Two servomotors drive a robot's elbow through one gear, and this piece carries them and closes the gear chamber.

Datum is the gear's axis on the arm housing's milled face, which is 470 mm across. The chamber's opening reaches 172 mm each way along x and 86 mm along y. The motors' axes lie at x = ±112, y = 0. Each motor has a 180 mm pilot, a 192 mm square flange 14 mm thick, and M12 × 30 screws on a 215 mm circle, at 45 degrees to x. The pinions mesh fully when the flanges stand 20 mm off the housing.

A motor weighs 42 kg, is 300 mm long and gives 120 N m at peak. The chamber holds oil, which is filled and drained through this piece. Surroundings are wet and dusty. 150 a year.

The pinions' position sets the thickness: 20 mm. In S355 that also gives the M12 motor screws, which enter 16 mm, enough thread without nuts in the oil. All eight holes are tapped through, and the four at x = ±36, y = ±76 open into the chamber: oil would creep up dry threads there and out under the screw heads. A blind thread would need about 21 mm with its run-out, more than the plate has, so these four screws go in with thread sealant, which is renewed whenever a motor comes off. Flange sealant closes the joints with the housing and the motors. The outline is a plain 470 mm disc to match the housing's face, so it can be laser-cut from 25 mm plate; both faces, the pilots and the rims are then milled. As rolled, the faces would not be flat enough to seal the oil or to hold the motors square.

The 180 mm pilots go right through, 44 mm apart, and are milled in one clamping with the pin holes, from the housing's side, because their places from the pins set the mesh. Their 0.8 mm lead-ins are on the motors' side, and are cut when that face is milled. Two 10 mm pins place the plate on the housing. One is 20 mm off the centre line, so the plate goes on only one way round.

Eight M12 screws at a radius of 212 mm stay outside the chamber and clear of the motors. Two M16×1.5 plug holes at y = ±76 open into the chamber through the 32 mm strip between the motor flanges.

CAD program (CadQuery, mm):

```python
"""Elbow motor plate."""

from math import cos, radians, sin
import cadquery as cq


def polar(radius, angle):
    return radius * cos(radians(angle)), radius * sin(radians(angle))


def circle_of(diameter, count, first=0):
    return tuple(polar(diameter / 2, first + 360 * k / count) for k in range(count))


EDGE = 0.8  # lead-in of milled seats
BREAK = 0.5
MOTOR_PILOT = 180
MOTOR_CIRCLE = 215
MOTOR_SCREW = 12
MOTOR_WALL = 20
MODULE = 4
MAIN_CENTRES = MODULE * (20 + 36) / 2
PAIR_ANGLES = (0, 180)
MOTOR_PAIR = tuple(polar(MAIN_CENTRES, a) for a in PAIR_ANGLES)
MOTOR_SCREWS = tuple((x + u, y + v) for x, y in MOTOR_PAIR for u, v in circle_of(MOTOR_CIRCLE, 4, 45))

A3_BOSS_D = 470
A3_PLATE_SCREWS = tuple(polar(212, a + b) for a in (90, 270) for b in (-51, -17, 17, 51))
A3_PLATE_CLEARANCE = 13.5  # ISO 273
A3_PLATE_PINS = ((0, 212), (20, -211))
PIN_D = 10
PIN_DEPTH = 11.3
GEAR_CASE_PLUGS = ((0, -76), (0, 76))
PLUG_D = 16

plate = cq.Workplane("XY").circle(A3_BOSS_D / 2).extrude(MOTOR_WALL).edges("%CIRCLE").chamfer(BREAK)

# The pilots are milled from the housing's side, with the pin holes; their lead-ins are on the motors' side
plate = (
    plate.faces(">Z").workplane(origin=(0, 0, 0))
    .pushPoints(MOTOR_PAIR).hole(MOTOR_PILOT)
    .faces(">Z").edges(cq.selectors.RadiusNthSelector(0)).chamfer(EDGE)
)

# The holes of the four inner motor screws open into the oil, so these screws go in with thread sealant
plate = (
    plate.faces(">Z").workplane(origin=(0, 0, 0))
    .pushPoints(MOTOR_SCREWS).hole(MOTOR_SCREW)
    .pushPoints(A3_PLATE_SCREWS).hole(A3_PLATE_CLEARANCE)
    .pushPoints(GEAR_CASE_PLUGS).hole(PLUG_D)
)

pin_hole = (
    cq.Workplane("XZ")
    .polyline([(0, 0), (PIN_D / 2, 0), (PIN_D / 2, PIN_DEPTH), (0, PIN_DEPTH + 0.6 * PIN_D / 2)])
    .close()
    .revolve(360, (0, 0), (0, 1))
)
for x, y in A3_PLATE_PINS:
    plate = plate.cut(pin_hole.translate((x, y, 0)))

result = plate
```
